A circuit board on a teaching stand hangs on lugs and could slide or lift off. Lock it with one small part that a pupil fits by hand.

Measure from the axis of a hexagonal cross post, 6 mm across flats, with flats at top and bottom; x is forward. The post comes in from the front after your part and is screwed between two uprights. Nothing else in front can hold you in.

The board's front face is at x = -11.5; it is 1.6 mm thick. Its slot, 3.3 mm wide and 9.3 mm high with 0.6 mm corner radii, is centred 10.5 mm above the axis and 1.65 mm from the near upright's inner face. That upright reaches back to the board.

Plugging in the supply pushes the board towards that upright with 35 N. Pulling out the controller lifts it with 20 N. Make 200 a year.

The part is a flat plate that lies against the upright, with a tenon at the back for the board and a fork at the front for the post. I print it in PLA, flat and solid, so that tenon and prongs lie along the layers.

At 3 mm thick, it fits the slot with 0.15 mm on each side. The tenon is 9 mm high and 3 mm long, so it passes right through the board. The supply plug's 35 N shears it at 35/(9 x 3) = 1.3 MPa, and the upright backs the plate.

The fork is open forward and 6.3 mm wide, with 3.5 mm prongs. Once the post is screwed in, the key can't come out.

The 20 N lift tries to turn the key about the post. A heel reaching 12 mm below the axis bears on the board and resists with about 20 x 12.3/12 = 20 N.

The part in CadQuery (millimetres):

```python
"""Board key. Origin on the cross standoff's axis; x runs forward and y up."""

import math

import cadquery as cq

STANDOFF_FLATS = 6
CROSS_X, CROSS_Z = -17.5, 103
LEAD_IN = 0.6  # on the tenon's end and the prongs' tips
SEAT_X = -29  # the edge that the board lies against
EDGE_BREAK = 0.4
BOARD_Z = 73
SIDE_Y = 40.5
KEY_T, KEY_PLAY = 3, 0.15
KEY_BACK, KEY_PRONG, KEY_HEEL = 4, 3.5, 12  # the width of its back and of its prongs, and its length below the standoff's axis
KEY_TENON, KEY_REACH = 9, 3  # the tenon's width and length; it stands level with the supply's plug


def span(x0, x1, y0, y1):
    """The corners of a rectangle between two x and two y."""
    return [(x0, y0), (x1, y0), (x1, y1), (x0, y1)]


back, tenon = SEAT_X - CROSS_X, BOARD_Z + SIDE_Y - CROSS_Z
mouth = STANDOFF_FLATS / 2 + KEY_PLAY
prong, top = mouth + KEY_PRONG, tenon + KEY_TENON / 2 + KEY_T
key = (
    cq.Workplane("XY")
    .polyline([(back, -KEY_HEEL), (back + KEY_BACK, -KEY_HEEL), (mouth, -prong), (mouth, prong), (back + KEY_BACK, top), (back, top)])
    .close()
    .extrude(KEY_T)
    .polyline(span(back - KEY_REACH, back, tenon - KEY_TENON / 2, tenon + KEY_TENON / 2))
    .close()
    .extrude(KEY_T)
    .moveTo(0, 0)
    .polygon(6, 2 * mouth / math.cos(math.pi / 6))
    .cutBlind(KEY_T)
    .polyline(span(0, mouth, -mouth, mouth))
    .close()
    .cutBlind(KEY_T)
)
key = key.edges("|Z and (<X or >X)").chamfer(LEAD_IN)
key = key.faces("|Z").edges().chamfer(EDGE_BREAK)

result = key
```
